A 28 kg battery lies on the main plate of a robot vehicle and must stay put when the vehicle brakes at 2.1 m/s² or runs over a door sill. Two equal holders cross it.

- The battery is 300 mm wide and 152 mm high. Each holder has a seat across the top and down the upper sides, 40.4 mm wide and 2 mm deep on top.
- The plate is 6 mm steel, with M6 threads 188 mm to either side of the battery's middle. The screws are M6 x 8.
- The battery's handles leave at least 35 mm free beside each seat.
- A deck lies 11 mm above the battery.
- It must come off with ordinary tools when the battery is changed.
- Dry indoor use; 200 a year.

Braking at 2.1 m/s² puts 28 x 2.1 = 59 N on two holders, so a light strap will do. I fold it from 2 mm S235 strip, 40 mm wide, and zinc-plate it.

The width leaves 0.2 mm on each side of the 40.4 mm seat, so the seat's edges stop the battery from sliding lengthwise. The thickness equals the seat's depth, so the strap ends flush with the battery's top and takes none of the room under the deck.

Inside, it measures 301 x 150 mm. That leaves 0.5 mm at each side for the folding tolerance, while the top touches the seat. The feet turn outward and reach 198.5 mm from the middle, 10.5 mm past the centres of their 6.6 mm holes. An M6 x 8 screw passes 2 mm of foot and fills the 6 mm plate.

The part in build123d (millimetres):

```python
"""Battery strap."""

from build123d import *

BATTERY, BATTERY_X, STRAP_X, STRAP_W, STRAP_T = (420, 300, 152), 290, 125, 40, 2
CLEAR = {2.5: 2.9, 3: 3.4, 4: 4.5, 5: 5.5, 6: 6.6, 8: 9, 10: 11}
HANGING = (Align.CENTER, Align.CENTER, Align.MAX)
Z = Vector(0, 0, 1)
BOTH = (-1, 1)


def on(point, normal=Z):
    """A place on a face; its z looks out of the work."""
    return Location(Plane(origin=point, z_dir=normal))


def sunk(places, depth):
    return [place * Pos(0, 0, -depth) for place in places]


def outline(corners, plane=Plane.XY):
    """A closed sketch; a corner's third number is its radius."""
    with BuildSketch(plane) as sketch:
        Polygon(*[c[:2] for c in corners], align=None)
        for c in corners:
            if len(c) > 2:
                fillet(sketch.vertices().sort_by_distance((*c[:2], 0))[0], c[2])
    return sketch.sketch


def mirrored(half):
    """The corners of one half, and their mirror images across the first axis."""
    return half + [(c[0], -c[1], *c[2:]) for c in reversed(half) if c[1]]


def bent(path, t, plane=Plane.XY):
    """The section of a bent sheet that lies to the left of its path; a corner's third number is the inner radius."""
    ways = [(Vector(b[:2]) - Vector(a[:2])).normalized() for a, b in zip(path, path[1:])]
    near, far = [], []
    for c, a, b in zip(path, ways[:1] + ways, ways + ways[-1:]):
        other = Vector(c[:2]) + Z.cross(a + b) * (t / (1 + a.dot(b)))
        left = a.cross(b).Z > 0
        near.append((*c[:2], c[2] + t * left) if len(c) > 2 else c)
        far.append((other.X, other.Y, c[2] + t * (not left)) if len(c) > 2 else (other.X, other.Y))
    return outline(near + far[::-1], plane)


def holes(places, d, depth):
    """Holes from each place inward, open a little outward for a curved face."""
    with Locations(*sunk(places, -0.3)):
        Cylinder(d / 2, depth + 0.3, align=HANGING, mode=Mode.SUBTRACT)


def from_above(z, spots):
    return [on((x, y, z)) for x, y in spots]


def four(x, y, dx, dy):
    return [(x + i * dx, y + k * dy) for i in BOTH for k in BOTH]


STRAP_SCREWS = four(BATTERY_X, 0, STRAP_X, BATTERY[1] / 2 + 38)

half, top = BATTERY[1] / 2 + 0.5, BATTERY[2] - 2
path = [(y, z, *r) for z, y, *r in mirrored([(0, half + 48), (0, half, STRAP_T), (top, half, STRAP_T)])][::-1]
with BuildPart() as strap:
    extrude(bent(path, STRAP_T, Plane.YZ), STRAP_W / 2, both=True)
    holes(from_above(STRAP_T, [(0, y) for _, y in STRAP_SCREWS[:2]]), CLEAR[6], STRAP_T)

result = strap.part
```
